A potted speed controller lies on an aluminium cover that has to carry off up to about 20 W of its heat. Something must fill the gap between the two faces. The controller's foot is 63 mm across and 39 mm along the arm, with rounded ends and a 21 mm wide nose that reaches 30 mm from its centre. Two M3 screws pull it down, 24 mm either side of the centre. Two more M3 screws, 15.5 mm either side, hold a nozzle under the cover on four of the six arms, and their tips end flush with its upper face; they mustn't touch the controller. The drone uses six, so 1,200 a year.

Paste would fill the gap thinnest, but it sets no distance from the nozzle's screw tips and is messy to renew after a repair. A sheet does both jobs, so I use heat-conducting silicone, 0.5 mm thick, cut by laser.

It follows the controller's outline, because any bare area would conduct little. That gives about 2,460 mm². With an ordinary grade of 1.5 W/m K, the resistance is 0.0005 / (1.5 x 0.00246) = 0.14 K/W, so 20 W costs about 3 K. There is no need for a dearer grade.

Four 4 mm holes clear the M3 screws. Over the nozzle's screws they leave a small pocket, so a tip that stands slightly proud presses on nothing.

The model, in build123d:

```python
"""Thermal pad. It leads the speed controller's heat into the cover, and keeps it off the tips of the nozzle's screws."""

from build123d import *

ESC_D = 63
ESC_W = 39
ESC_PITCH = 48
THERMAL_T = 0.5
ESC_NOSE = 30
ESC_NOSE_W = 21
NOZZLE_PITCH = 31
UP = (Align.CENTER, Align.CENTER, Align.MIN)
Z = Vector(0, 0, 1)


def facing(point, way):
    """A place whose z axis points that way."""
    return Location(Plane(origin=point, z_dir=way))


def boss(d, start, way, length, mode=Mode.ADD):
    with Locations(facing(start, way)):
        Cylinder(d / 2, length, align=UP, mode=mode)


def hole(d, start, way, depth, lead_in=0):
    boss(d, start, way, depth, Mode.SUBTRACT)
    if lead_in:
        with Locations(facing(start, way)):
            Cone(d / 2 + lead_in, d / 2, lead_in, align=UP, mode=Mode.SUBTRACT)


def corners(sketch, inside=True):
    """The sharp corners of a sketch's outline that turn inward, or outward."""
    face, found = sketch.faces()[0], []
    for vertex in face.outer_wire().vertices():
        a, b = [(e % 0 if (e @ 0 - Vector(vertex)).length < 1e-4 else -(e % 1)) for e in face.outer_wire().edges() if e.distance_to(vertex) < 1e-4]
        if a.get_angle(b) < 175 and face.is_inside(Vector(vertex) + (a + b).normalized() * 0.05) != inside:
            found.append(vertex)
    return found


def band(x0, x1, y0, y1, mode=Mode.ADD, r=0):
    """A rectangle from corner to corner."""
    with Locations(((x0 + x1) / 2, (y0 + y1) / 2)):
        RectangleRounded(abs(x1 - x0), abs(y1 - y0), r, mode=mode) if r else Rectangle(abs(x1 - x0), abs(y1 - y0), mode=mode)


ESC_SCREWS = [(0, s * ESC_PITCH / 2) for s in (-1, 1)]
NOZZLE_SCREWS = [(0, s * NOZZLE_PITCH / 2) for s in (-1, 1)]


def esc_outline():
    """The controller's foot: its round ends lie across the arm, in y, its flat sides face along the arm, in x, and its nose points outward, to +x."""
    with BuildSketch() as outline:
        Circle(ESC_D / 2)
        Rectangle(ESC_W, 2 * ESC_D, mode=Mode.INTERSECT)
        band(0, ESC_NOSE, -ESC_NOSE_W / 2, ESC_NOSE_W / 2)
        fillet(corners(outline.sketch_local, False), 3)
        fillet(corners(outline.sketch_local), 2)
    return outline.sketch


outline = esc_outline()
with BuildPart() as pad:
    extrude(outline, THERMAL_T, dir=Z)
    for x, y in ESC_SCREWS + NOZZLE_SCREWS:
        hole(4, (x, y, 0), Z, THERMAL_T)

result = pad.part
```
